An outdoor electrical cabinet has to keep out splashing water (IP44) at its door. This part seals one side of the door opening; all four sides are alike, so we need 800 a year.

The opening is 630 mm square, with a steel lip 1.5 mm thick all round that points at the door. With the door shut, the flat inner skin of the door is 8 mm in front of the lip's edge, give or take 1 mm. The seal stays on the door.

Counted from the middle of the door, the lock's nut reaches out to 305 mm and the door's frame tubes begin at 328 mm. The seal must fit between them.

One lock, opposite the hinges, pulls the door shut by hand. Keep the force there to about 150 N. The seal sees -25 to 45 °C, rain and years of being squeezed.

A soft strip, 12 mm thick, is pressed to 8 mm where the lip sinks in: 4 / 12 = 33%. If the door sits 1 mm further out, 25% is left, so the seal still holds. A strip of 9 mm would then have no squeeze at all.

The material is closed-cell EPDM sponge, which takes up no water and stands weather. A soft grade keeps the lock light, but its limit of 14 kPa holds at a quarter squeeze. At a third that grows to about 14 × 4 / 3 = 18.7 kPa, and the lock would take 190 N, which is too much. If the door sits 1 mm further in, the squeeze is even 5 / 12 = 42%. So the sponge must be ordered with at most 9 kPa at a quarter squeeze, or about 9 × 42 / 25 = 15 kPa at 42%. If half the width resists, 15 kPa × 8 mm × 2.52 m = 300 N, of which the lock takes about 150 N. At a third it is 9 × 4 / 3 = 12 kPa, and about 120 N at the lock. That is an estimate, still to be tested.

The strip is 16 mm wide, and the lip lands 4 mm from its inner edge. Its outer edge lies 327 mm from the door's middle, 1 mm inside the nearest tubes.

It is sawn from extruded profile, 654 mm long outside and 622 mm inside. The 45° mitres close the corners, and the square opening lets one length serve all sides. The two edges toward the lip are rounded by 2 mm. The flat back is self-adhesive and holds the strip on the door.

The part in CadQuery (millimetres):

```python
"""Door gasket. A mitred strip of EPDM sponge to ASTM D1056 2A0, at most 9 kPa at a quarter squeeze; 120 N at the lock sink the frame's lip 4 into it.

The origin is the strip's own middle, 319 from the door's middle; +Y points outward and -Z to the lip.
"""

import cadquery as cq

GASKET_L, GASKET_W, GASKET_H, GASKET_R = 654, 16, 12, 2

section = (
    cq.Workplane("YZ")
    .rect(GASKET_W, GASKET_H)
    .extrude(GASKET_L / 2, both=True)
    .edges("|X")
    .edges("<Z")
    .fillet(GASKET_R)
)

x, y = GASKET_L / 2, GASKET_W / 2
mitre = (
    cq.Workplane("XY")
    .polyline([(x, y), (-x, y), (GASKET_W - x, -y), (x - GASKET_W, -y)])
    .close()
    .extrude(GASKET_H, both=True)
)

result = section.intersect(mitre)
```
